- Function: leads filtered coolant down from a filter housing into a header. A check valve shuts against its lower end, and the filter plugs onto its top.
- Datum: the top of a 56 mm boss with a G1 1/2 thread, 14 mm deep.
- The valve's soft seal, 43 mm outside, closes upward at 14 mm below the datum.
- The filter's foot must rest 8 mm above the datum. Its socket has a 2 mm lead-in, then 10 mm of 44.7 mm bore.
- The housing is open above, 70 mm wide, for a tool.
- 95 l/min of treated water through a 37 mm pipe system; 2.2 bar under the shut valve.
- Must come out for access to the valve.
- 1,000 a year, two per unit.

Joining seat, thread and filter spigot in one turned piece keeps them concentric, and unscrewing it opens the way to the valve. It is 316, turned from hollow bar with a hexagon milled on.

The bore is 37 mm throughout. The lower end is a flat ring from 37 to 44.4 mm, finished to Ra 0.8, on which the 43 mm seal closes.

A 54 mm collar stops on the boss and so fixes the seat's height. It meets the boss metal to metal and the thread is parallel, so neither seals by itself: the thread takes a pipe sealant that can be unscrewed, renewed each time the standpipe comes out. Without it, the 2.2 bar would leak past the shut valve into the opened housing. Above the collar, a 46 mm hexagon ends at 8 mm: it takes a socket from above, and the filter's foot rests on its corners.

The top is 44.5 mm in diameter and enters the filter with 0.2 mm of play. A 2 mm O-ring in a 41.5 mm groove seals there, squeezed by 0.4 mm, or 20%. The wall under the groove is still 2.25 mm. The filter pulls off by hand.

The model, in CadQuery:

```python
"""Standpipe."""

import cadquery as cq
import math

G_BIG = 47.8
G_BIG_L = 14
PIPE_BORE = 37
STAND_COLLAR, STAND_H, STAND_FLATS, FILTER_BORE, FILTER_RING, FILTER_RING_Z = 2, 8, 46, 44.7, 41.5, 14


def hexagon(flats, z0, z1):
    return (
        cq.Workplane("XY", origin=(0, 0, z0))
        .polygon(6, flats / math.cos(math.pi / 6))
        .extrude(z1 - z0)
    )


def turned(*profile):
    """A solid of revolution about z from (diameter, z) corners."""
    return (
        cq.Workplane("XZ")
        .polyline([(d / 2, z) for d, z in profile])
        .close()
        .revolve(360, (0, 0, 0), (0, 1, 0))
    )


def pipe_thread(z):
    """Corners of a male G1 1/2 thread, from its tip to the relief under the shoulder at z."""
    tip, root = z - G_BIG_L, G_BIG - 3.4
    return [(root, tip), (G_BIG, tip + 1.7), (G_BIG, z - 3), (root, z - 3), (root, z)]


def ring_groove(d, root, z):
    """Corners of a groove at z for an O-ring of 2 mm cord."""
    return [(d, z - 1.3), (root, z - 1.3), (root, z + 1.3), (d, z + 1.3)]


d, top = FILTER_BORE - 0.2, FILTER_RING_Z + 5

result = (
    turned((0, -G_BIG_L), *pipe_thread(0), (54, 0), (54, STAND_COLLAR), (d, STAND_COLLAR),
           *ring_groove(d, FILTER_RING, FILTER_RING_Z), (d, top - 1), (d - 2, top), (0, top))
    .union(hexagon(STAND_FLATS, STAND_COLLAR, STAND_H))
    .faces(">Z")
    .workplane()
    .hole(PIPE_BORE)
)
```
